On the port side of a toy jet's tail stands a fixed fin that keeps the aircraft straight and leans 15 degrees outward for looks. It is glued into a slot in the foam body, 79.2 mm long and 6.2 wide with a flat floor. That is its widest place: seen from above it follows the foot's streamlined outline, and narrows to 3.1 mm at its square rear end and to a rounded front end. Centred 54 mm behind the slot's front end, a hole of 3.56 x 24.16 mm goes 3.4 mm deeper. The fin may rise 55 mm above the slot's floor. When the 29 g aircraft lands on its back, up to 0.17 N can push sideways on the tip. The yearly need is 100,000.

The fin sits far aft, where each gram upsets the balance, so it is steam-moulded EPP. Its foot stands upright for 2.6 mm, so that it goes straight down into the slot, and the 15 degree lean starts above that. A tab of 3.4 x 24 mm, 3.3 deep, sets its place and adds glued area.

From the foot the chord shrinks from 79 to about 40 mm and the thickness from 6 to 3.6 mm, while the blade sweeps aft. The trailing edge stays about 3 mm thick so that beads fill it. Sideways, 0.17 N at 40 mm above the thin root gives roughly 0.04 MPa, well below the few tenths at which such foam tears.

The rudder is only a line on each face, 0.7 mm wide and 0.25 deep.

The model, in build123d:

```python
"""Port fin, where it sits in the aircraft: x runs to port from the aircraft's middle, y aft from its nose, z up.
The slot's floor is at z = 3.4, its front end at y = 250.9 and its middle at x = 26.2."""

import functools
import math
from build123d import *

GROOVE_WIDTH, GROOVE_DEPTH = 0.7, 0.5
FIN_VENTS = [(317, 41), (297, 19)]
VENT_R, VENT_PIMPLES, PIMPLE_D, PIMPLE_HIGH = 1.6, 6, 0.7, 0.2
FIN_CANT = 15
FIN_X, FIN_SEAT, FIN_FOOT = 26.2, 3.4, 6  # middle, bottom and top of the foot
FIN = [(FIN_SEAT, 251, 330, 6), (FIN_FOOT, 251, 330, 6), (11, 258, 327.5, 4.8), (50.5, 304.8, 345.5, 4), (51.2, 306, 345.5, 3.6)]
FIN_EDGE = 3.1
RUDDER_LINE = [(319, 14), (339, 53)]  # y, z
FIN_TAB = (3.4, 24, 3.3)  # thick, long, deep
FIN_TAB_AT = (FIN_X, 305)


def tan(degrees):
    return math.tan(math.radians(degrees))


def curve(poles):
    """A smooth curve from the first control point to the last."""
    spans = len(poles) - 3
    return Edge.make_bspline(poles, [0, 0, 0, *range(spans + 1), spans, spans, spans], 3)


def closed(*edges):
    """The face inside a run of curves, whose gaps are closed by straight lines."""
    gaps = [Edge.make_line(a @ 1, b @ 0) for a, b in zip(edges, [*edges[1:], edges[0]]) if (a @ 1 - b @ 0).length > 1e-6]
    return Face(Wire([*edges, *gaps]))


def stroke(points, width):
    """A narrow band along a run of straight lines."""
    with BuildSketch() as band:
        for a, b in zip(points, points[1:]):
            a, b = Vector(a), Vector(b)
            with Locations((a + b) / 2):
                SlotCenterToCenter((b - a).length, width, rotation=math.degrees(math.atan2(b.Y - a.Y, b.X - a.X)))
    return band.sketch


def vent_marks(skin, spots, toward):
    """Rosettes of pimples, where lines from the spots first meet the skin."""
    rosette = [Vector(), *(Vector(VENT_R, 0).rotate(Axis.Z, 360 * k / VENT_PIMPLES) for k in range(VENT_PIMPLES))]
    with BuildPart() as marks:
        for spot in spots:
            for offset in rosette:
                at, outward = skin.find_intersection_points(Axis(Plane(spot, z_dir=toward).from_local_coords(offset), toward))[0]
                with Locations(Plane(at, z_dir=outward).offset(PIMPLE_HIGH)):
                    Cylinder(PIMPLE_D / 2, 1, align=(Align.CENTER, Align.CENTER, Align.MAX))
    return marks.part


def fin_x(z):
    return FIN_X + max(z - FIN_FOOT, 0) * tan(FIN_CANT)


def fin_section(z, lead, trail, thick):
    x, chord = fin_x(z), trail - lead
    side = [(FIN_EDGE / 2, trail), (0.4 * thick, trail - 0.2 * chord), (0.54 * thick, lead + 0.4 * chord), (0.48 * thick, lead + 4), (0.25 * thick, lead)]
    return closed(curve([*((x + u, y, z) for u, y in side), *((x - u, y, z) for u, y in side[::-1])]))


@functools.cache
def make_port_fin():
    with BuildPart() as fin:
        loft([fin_section(*row) for row in FIN], ruled=True)
        blade = fin.part
        for way in (1, -1):  # the rudder line, on each face
            with BuildPart(mode=Mode.PRIVATE) as groove:
                extrude(Plane.YZ * stroke(RUDDER_LINE, GROOVE_WIDTH), amount=60, dir=(1, 0, 0))
                split(bisect_by=Plane((FIN_X, 0, FIN_FOOT), z_dir=(way, 0, -way * tan(FIN_CANT))))
                add(Pos(-way * GROOVE_DEPTH / 2, 0, 0) * blade, mode=Mode.SUBTRACT)
            add(groove.part, mode=Mode.SUBTRACT)
            add(vent_marks(blade, [(FIN_X + 30 * way, y, z) for y, z in FIN_VENTS], (-way, 0, 0)))
        with BuildSketch(Plane.XY.offset(FIN_SEAT)), Locations(FIN_TAB_AT):
            Rectangle(*FIN_TAB[:2])
        extrude(amount=-FIN_TAB[2])
    return fin.part


result = make_port_fin()
```
